A humanoid's knee turns on two 7004 angular contact bearings, 20 x 42 x 12 mm, mounted back to back. I need the piece that keeps their inner rings apart.

The outer rings sit against shoulders 36 mm apart in the knee block, and the bore between them is 37 mm. The inner rings are 20 mm in bore and about 27 mm across at their faces. A 20 mm axle runs through everything, and a screw at its end squeezes the inner rings together with up to 25 kN. The bearings' preload must come out right in each knee, although the blocks vary by a few hundredths. It's greased and enclosed. 120 a year.

Back-to-back bearings tighten as their inner rings move together, so this part's length sets the preload. Turned 36 mm long, like the distance between the block's shoulders, it would leave nothing to face off: in a block with its shoulders 36.03 mm apart it would be 0.03 mm too short, and the bearings too tight. So it is turned 36.2 mm long, then faced to suit each knee.

The bore is 20.1 mm, so it slides over the axle. The outside is 25 mm: inside the 27 mm ring faces, so it touches only the inner rings, and 6 mm clear of the block's bore all round. The ring of metal is π/4 × (25² - 20.1²) = 174 mm², and 25 kN presses it with 144 MPa. That shortens it by 144 / 210,000 × 36 = 0.025 mm, so it is faced that much longer than it must be when clamped.

It mustn't creep or bed in under that, or the preload goes, so I take 42CrMo4 steel. It is blackened, a coat of about 1 µm that hardly changes the length.

The part in build123d (millimetres):

```python
"""Knee spacer. Between the inner rings; it is faced to suit, and so sets the bearings' preload."""

from build123d import *

KNEE_LUG_W = 60
KNEE_BEARING = (20, 42, 12)  # 7004 B, back to back
KNEE_SPACER_SPARE = 0.2  # on the length as turned, to be faced off to suit each knee


def outline(corners):
    """A sketch through corners (u, v) or (u, v, radius)."""
    with BuildSketch() as sketch:
        Polygon(*[c[:2] for c in corners], align=None)
        for u, v, radius in (c for c in corners if len(c) > 2 and c[2]):
            fillet(sketch.vertices().sort_by_distance((u, v, 0))[0], radius)
    return sketch.sketch


def spun(profile, mode=Mode.ADD):
    """Revolves a profile of (radius, z) about z."""
    revolve(Plane.XZ * outline(profile), Axis.Z, mode=mode)


def knee_spacer_profile():
    half, bore = (KNEE_LUG_W + KNEE_SPACER_SPARE) / 2 - KNEE_BEARING[2], KNEE_BEARING[0] / 2 + 0.05
    return [(bore, -half), (12.5, -half), (12.5, half), (bore, half)]


with BuildPart() as spacer:
    spun(knee_spacer_profile())

result = spacer.part
```
